In two twist joints of a survey arm, a hub joins a ring-shaped motor rotor to the hollow input of a reducer; four are needed a year. With z = 0 on the reducer's input end and plus toward the reducer, that end is 32 mm across with a 19 mm bore and six M3 threads on a 25.5 mm circle, the rotor (33 mm bore, 14 mm long) must lie from z = -2 to -16, a magnetic shield of the same bore sits on the next 3 mm, and no screw head may pass z = -22. A brake disc that must float lengthwise turns with the hub at z = 1.2 to 2.4 through a 37.15 mm hole with two flats 35.15 mm apart, inside a brake body of 38 mm bore, and holds 0.4 N m; a fixed 16 mm cable liner runs through the middle, and the motor gives up to 0.9 N m at 1,200 rpm.

Everything here must run true to the reducer, so the hub is turned from 7075-T6 and centres itself: a recess 32.04 mm across and 3 mm deep fits over the reducer's end.

The recess's wall becomes a 37 mm collar. Its lower face is the rotor's stop at z = -2, and its outside carries the brake disc. Two flats are milled 1 mm deep, 35 mm apart. Each is 12 mm wide, so 0.4 N m presses on their edges with 0.4 / 0.012 = 33 N, and the disc can still slide. The wall behind them is 1.5 mm.

Below the collar, a 32.97 mm barrel runs to z = -19 and takes rotor and shield, both bonded. Six M3 screws go through its full length, and their 3 mm heads end at -22. The 19 mm bore continues the reducer's own and clears the liner by 1.5 mm. Between bore and screw holes, 1.5 mm of metal remains.

The model, in FreeCAD:

```python
"""Rotor hub 17."""

import math
import FreeCAD as App
import Part
from FreeCAD import Vector

SLIP = 0.04  # added to the diameter of the recess that fits over the reducer's end
RETAINED = 0.03  # play of outer rings and rotors, which are bedded in retaining compound
CLEARANCE = 3.4  # ISO 273 medium

# Reducer
body = 64
bore = 19
in_d = 32
in_pcd = 25.5
collar = in_d + 5

# Stator
stack = 10
rotor_bore = 33

ROTOR_OVERHANG = 2
HUB_COLLAR, ENCODER_RING = 1, 3
SHIELD = 6
HUB_FLAT = 1
ROTOR_DROP = 1  # under a brake; the rotor's overhang still covers the stack

rotor_top = -HUB_COLLAR - ROTOR_DROP
rotor_end = rotor_top - stack - 2 * ROTOR_OVERHANG
hub = SHIELD - ENCODER_RING - rotor_end
PILOT_H = 3


def polar(radius, angle):
    return radius * math.cos(math.radians(angle)), radius * math.sin(math.radians(angle))


def bolt_circle(diameter, count, start=0):
    return [polar(diameter / 2, start + 360 * k / count) for k in range(count)]


def revolved(*corners):
    """Revolves an outline of (radius, z) about z."""
    points = [Vector(r, 0, z) for r, z in corners]
    face = Part.Face(Part.makePolygon(points + points[:1]))
    return face.revolve(Vector(0, 0, 0), Vector(0, 0, 1), 360)


edge = 0.3
rotor_r = (rotor_bore - RETAINED) / 2
collar_r = collar / 2
bore_r = bore / 2
recess_r = (in_d + SLIP) / 2

result = revolved(
    (bore_r + edge, -hub),
    (rotor_r - edge, -hub),
    (rotor_r, -hub + edge),
    (rotor_r, rotor_top),
    (collar_r - edge, rotor_top),
    (collar_r, rotor_top + edge),
    (collar_r, PILOT_H - edge),
    (collar_r - edge, PILOT_H),
    (recess_r + edge, PILOT_H),
    (recess_r, PILOT_H - edge),
    (recess_r, 0),
    (bore_r + edge, 0),
    (bore_r, -edge),
    (bore_r, -hub + edge),
)

# Clearance holes of the input screws
holes = [Part.makeCylinder(CLEARANCE / 2, hub + 2, Vector(x, y, -hub - 1)) for x, y in bolt_circle(in_pcd, 6)]
result = result.cut(holes)

# Flats on the collar
half_width = collar / 2 - HUB_FLAT
between_flats = Part.makeBox(2 * half_width, 2 * body, hub + PILOT_H + 2, Vector(-half_width, -body, -hub - 1))
result = result.common(between_flats).removeSplitter()

Part.show(result)
```
